Holds a loose sealing ring up in its recess, under the top plate of a wafer robot.

- Recess: 98 mm across, 3.2 mm deep, open downwards, centred on the robot's column.
- Sealing ring: 96.6 mm outside, 3 mm thick, about 8 g. It floats 0.7 mm sideways and must stay free to do so.
- Column: 88 mm, slides and turns through the middle and must never touch this part.
- The plate has three M3 threads on a 106 mm circle, at 60, 180 and 300 degrees.
- Moving parts rise to within 10 mm of the plate's underside, and screw heads count.
- Load: the ring's weight and the slight drag of the column.
- Indoor cleanroom air; 200 a year.

With only a few grams to hold, a flat washer is enough. I laser-cut it from 1.5 mm 5052 sheet, with no bends and no machining. With M3 cap heads below it, the stack is 4.5 mm deep, inside the 10 mm available.

The 91 mm bore clears the column by 1.5 mm all round. It still reaches 2.1 mm under the sealing ring when that has floated fully to one side, so the ring can't drop out.

Three 3.4 mm holes sit on the 106 mm circle. Between each hole and the recess's edge there is 2.3 mm of flat contact with the plate. The 114 mm outside leaves the same 2.3 mm beyond the holes.

The part in build123d (millimetres):

```python
"""Seal retainer."""

import math
from build123d import *

def polar(radius, angle, centre=(0, 0)):
    return (centre[0] + radius * math.cos(math.radians(angle)), centre[1] + radius * math.sin(math.radians(angle)))


def ring(diameter, count, start=0, centre=(0, 0)):
    return [polar(diameter / 2, start + 360 * k / count, centre) for k in range(count)]


CLEARANCE = {2: 2.4, 2.5: 2.9, 3: 3.4, 4: 4.5, 5: 5.5, 6: 6.6}
SHEET = 1.5
COLUMN_D = 88
TOP_BORE, RETAINER_D, SEAL_BOLTS = COLUMN_D + 3, 114, ring(106, 3, 60)


def seal_retainer_flat():
    with BuildSketch() as flat:
        Circle(RETAINER_D / 2)
        Circle(TOP_BORE / 2, mode=Mode.SUBTRACT)
        with Locations(*SEAL_BOLTS):
            Circle(CLEARANCE[3] / 2, mode=Mode.SUBTRACT)
    return flat.sketch


with BuildPart() as retainer:
    extrude(seal_retainer_flat(), amount=SHEET)

result = retainer.part
```
